Last gear of the wheel drive in a robot vacuum cleaner, two per robot, 120,000 a year. It turns the wheel's axle at 85 rpm with 0.15 N m, and at 0.6 N m when the wheel stalls.

It meshes with a 12-tooth acetal pinion: module 0.8, 20 degrees, profile shift +0.3, on a centre distance of 18 mm. Take z 0 as a level 0.4 mm above the larger wheel that turns with the pinion; the pinion's teeth end at z 5.

The axle's end is 5 mm thick and knurled, from a shoulder at z −1 to its tip at z 5. At z −1 lies a ball bearing; only its inner ring, up to 8.2 mm across, may be touched. The case leaves a radius of 14.4 mm, and its cover is at z 5.4. The gear must not turn or creep on the axle. It is greased once, for life.

A centre distance of 18 mm at module 0.8 means 45 teeth in all, so this gear has 33. It takes a shift of −0.3 to match the pinion. Its tip radius is 13.8 mm, which clears the case.

A stall puts 0.6 / 0.0132 = 45 N on the teeth. Over the full 5 mm face that is 45 / (5 × 0.8) = 11 MPa before the form factor, and roughly 35 MPa with it, which acetal bears for short stalls. Acetal also runs well with little grease, and moulding gives finished teeth.

Recesses 1.3 mm deep in both faces leave a web of 2.4 and a rim of about 2.2 under the teeth, so the gear shrinks evenly. The hub is 9.2 mm across at the gear's faces; below z 0 it steps in to 8 mm and extends to z −1, where it touches only the inner ring. The bore is 4.95 mm, so the knurl bites along nearly 6 mm.

CAD program (build123d, mm):

```python
"""Output gear."""

import math
from build123d import *

def polar(r, angle, about=(0, 0)):
    return about[0] + r * math.cos(math.radians(angle)), about[1] + r * math.sin(math.radians(angle))


DRAFT = 0.6
SHIFT = 0.3
BACKLASH = 0.12
COARSE_WHEEL = (0.8, 33)
OUTPUT_Z = 13
OUTPUT_WIDE = 5
AXLE_END_D = 5
AXLE_SHOULDER = 12


def cut(*solids):
    add(list(solids), mode=Mode.SUBTRACT)


def plan(points, grow=0):
    """A sketch through points (x, y) or (x, y, corner radius), offset outward by grow."""
    with BuildSketch() as sketch:
        Polygon(*[p[:2] for p in points], align=None)
        for x, y, radius in (p for p in points if len(p) == 3 and p[2]):
            fillet(sketch.vertices().sort_by_distance((x, y, 0))[0], radius)
        if grow:
            offset(amount=grow, kind=Kind.INTERSECTION)
    return sketch.sketch


def post(at, d, z0, z1, angle=DRAFT):
    base, high = Plane((*at, z0), x_dir=(1, 0, 0), z_dir=(0, 0, z1 - z0)), abs(z1 - z0)
    return Solid.make_cone(d / 2, d / 2 - high * math.tan(math.radians(angle)), high, base) if angle else Solid.make_cylinder(d / 2, high, base)


def disc(at, d, z0, z1):
    return post(at, d, z0, z1, 0)


def turned(profile, at=(0, 0), sweep=360):
    """A profile (r, z) revolved about an upright axis, evenly to both sides of +x."""
    solid = Solid.revolve(Plane.XZ * plan(profile).faces()[0], sweep, Axis.Z)
    return Location((*at, 0), (0, 0, -sweep / 2)) * solid


def bore(at, d, z0, z1, lead=0.3):
    """A straight seat whose mouth at z0 has a lead-in chamfer."""
    way = math.copysign(lead, z1 - z0)
    return turned([(0, z0), (d / 2 + lead, z0), (d / 2, z0 + way), (d / 2, z1), (0, z1)], at)


def teeth(gear):
    """Involute teeth, 20 degrees, with round roots. A pinion has a tooth toward -x, a wheel a gap toward +x."""
    module, count = gear
    shift, first = (SHIFT, 180) if count < 17 else (-SHIFT, 180 / count)
    pitch = module * count / 2
    base, tip, root = pitch * math.cos(math.radians(20)), pitch + module * (1 + shift), pitch - module * (1.25 - shift)

    def involute(r):
        pressure = math.acos(min(base / r, 1))
        return math.tan(pressure) - pressure

    def half(r):
        return math.degrees((math.pi / 2 + 2 * shift * math.tan(math.radians(20)) - BACKLASH) / count + involute(pitch) - involute(r))

    foot = root + module / 4
    flank = (foot, (foot + tip) / 2, tip)
    with BuildLine() as tooth:
        ThreePointArc(*[polar(r, -half(r)) for r in flank])
        Line(polar(tip, -half(tip)), polar(tip, half(tip)))
        ThreePointArc(*[polar(r, half(r)) for r in flank[::-1]])
        ThreePointArc(polar(foot, half(foot)), polar(root, 180 / count), polar(foot, 360 / count - half(foot)))
    return Face(Wire([edge.rotate(Axis.Z, first + k * 360 / count) for k in range(count) for edge in tooth.edges()]))


O, Z_UP = (0, 0), (0, 0, 1)

with BuildPart() as gear:
    extrude(teeth(COARSE_WHEEL), OUTPUT_WIDE, Z_UP)
    cut(turned([(4.6, 0), (4.7, 1.3), (9.7, 1.3), (9.8, 0)]), turned([(4.6, OUTPUT_WIDE), (4.7, OUTPUT_WIDE - 1.3), (9.7, OUTPUT_WIDE - 1.3), (9.8, OUTPUT_WIDE)]))
    add(disc(O, 8, AXLE_SHOULDER - OUTPUT_Z, 0))
    cut(bore(O, AXLE_END_D - 0.05, AXLE_SHOULDER - OUTPUT_Z, OUTPUT_WIDE))

result = gear.part
```
